The upper run of a crawler's track needs something to glide on between its two wheels. Datum: the crawler's mid-length, on top of two frame pads, each 18 mm wide, at x ±137. Each pad has an M6 thread, 12 mm deep, for an M6 × 25 countersunk screw.

The belt's inside runs 20 mm above the pads, at up to 1.4 m/s. Guide horns hang 18 mm below it, 11 mm either side of its middle, and windows 40 mm long interrupt that middle at every 72 mm. The wheels' centres lie 55 mm below the pads at x ±270, with radii of 75 and 90 mm; the smaller wheel may shift 30 mm inward.

The run weighs about 3 kg. Expect oil, sludge, -20 to +60 °C and explosive vapour, so no static charge may build up. Sixty a year.

A plain rail in a static-dissipative grade of HDPE slides on wet rubber and steel without grease, and the load is only some 30 N. It is sawn from strip and milled.

The rail is 18 mm wide, which leaves 2 mm to the horns on each side, and 20 mm high, so it just meets the belt. It is 330 mm long and stays clear of both wheels. Each end slopes down 8 mm over 18 mm, to lead the edges of the belt's windows onto it.

Plastic moves more than the frame. Over the 274 mm between screws, 40 K makes about 274 × 0.00015 × 40 = 1.6 mm, and oil swells it further. One screw therefore fixes the rail and the other stands in a slot that lets it shrink 2 mm and grow 6 mm. Both heads are sunk 5 mm below the surface, so the belt can't touch them as the rail wears.

CAD program (FreeCAD, mm):

```python
"""Top slide."""

import FreeCAD as App
import Part
from FreeCAD import Vector

WHEEL_R = 75
RIB_X = 137
RIB_HALF = 45
RIB_PAD = 10
RIB_TOP = RIB_HALF + RIB_PAD
SLIDE_HALF, SLIDE_W, SLIDE_RAMP, SLIDE_SINK = 165, 18, (18, 8), 5
SLIDE_H = WHEEL_R - RIB_TOP
SLIDE_SHRINKS, SLIDE_GROWS = 2, 6  # one screw fixes the slide; the other stands in a slot, for cold, heat and swelling in oil
SLIDE_SLOT_X, SLIDE_SLOT_L = RIB_X + (SLIDE_SHRINKS - SLIDE_GROWS) / 2, SLIDE_SHRINKS + SLIDE_GROWS
CLEAR = {6: 6.6, 8: 9, 10: 11, 12: 13.5}
SINK_D, SINK_BORE = 13.5, 14.5  # ISO 10642 M6


def slide_slot(width, z, height):
    r = width / 2
    x1, x2 = SLIDE_SLOT_X - SLIDE_SLOT_L / 2, SLIDE_SLOT_X + SLIDE_SLOT_L / 2
    outline = Part.Wire([
        Part.LineSegment(Vector(x1, -r, z), Vector(x2, -r, z)).toShape(),
        Part.Arc(Vector(x2, -r, z), Vector(x2 + r, 0, z), Vector(x2, r, z)).toShape(),
        Part.LineSegment(Vector(x2, r, z), Vector(x1, r, z)).toShape(),
        Part.Arc(Vector(x1, r, z), Vector(x1 - r, 0, z), Vector(x1, -r, z)).toShape(),
    ])
    return Part.Face(outline).extrude(Vector(0, 0, height))


def slide_slot_sink(z, height):
    r1, r2 = CLEAR[6] / 2, SINK_D / 2
    x1, x2 = SLIDE_SLOT_X - SLIDE_SLOT_L / 2, SLIDE_SLOT_X + SLIDE_SLOT_L / 2
    up = Vector(0, 0, 1)
    section = [Vector(x1, -r1, z), Vector(x1, r1, z), Vector(x1, r2, z + height), Vector(x1, -r2, z + height)]
    middle = Part.Face(Part.makePolygon(section + section[:1])).extrude(Vector(SLIDE_SLOT_L, 0, 0))
    # half a cone at each end
    ends = [
        Part.makeCone(r1, r2, height, Vector(x, 0, z), up, 180).rotated(Vector(x, 0, z), up, turn)
        for x, turn in ((x1, 90), (x2, -90))
    ]
    return middle.multiFuse(ends).removeSplitter()


seat = SLIDE_H - SLIDE_SINK
sink_depth = (SINK_D - CLEAR[6]) / 2
top = [(SLIDE_HALF, SLIDE_H - SLIDE_RAMP[1]), (SLIDE_HALF - SLIDE_RAMP[0], SLIDE_H)]
profile = [(-SLIDE_HALF, 0), (SLIDE_HALF, 0), *top, *[(-x, z) for x, z in top[::-1]]]
points = [Vector(x, -SLIDE_W / 2, z) for x, z in profile]
slide = Part.Face(Part.makePolygon(points + points[:1])).extrude(Vector(0, SLIDE_W, 0))

slide = slide.cut(Part.makeCylinder(CLEAR[6] / 2, SLIDE_H, Vector(-RIB_X, 0, 0)))
slide = slide.cut(Part.makeCone(CLEAR[6] / 2, SINK_D / 2, sink_depth, Vector(-RIB_X, 0, seat - sink_depth)))
slide = slide.cut(Part.makeCylinder(SINK_BORE / 2, SLIDE_SINK, Vector(-RIB_X, 0, seat)))

slide = slide.cut(slide_slot(CLEAR[6], 0, SLIDE_H))
slide = slide.cut(slide_slot(SINK_BORE, seat, SLIDE_SINK))
slide = slide.cut(slide_slot_sink(seat - sink_depth, sink_depth))

result = slide.removeSplitter()
Part.show(result)
```
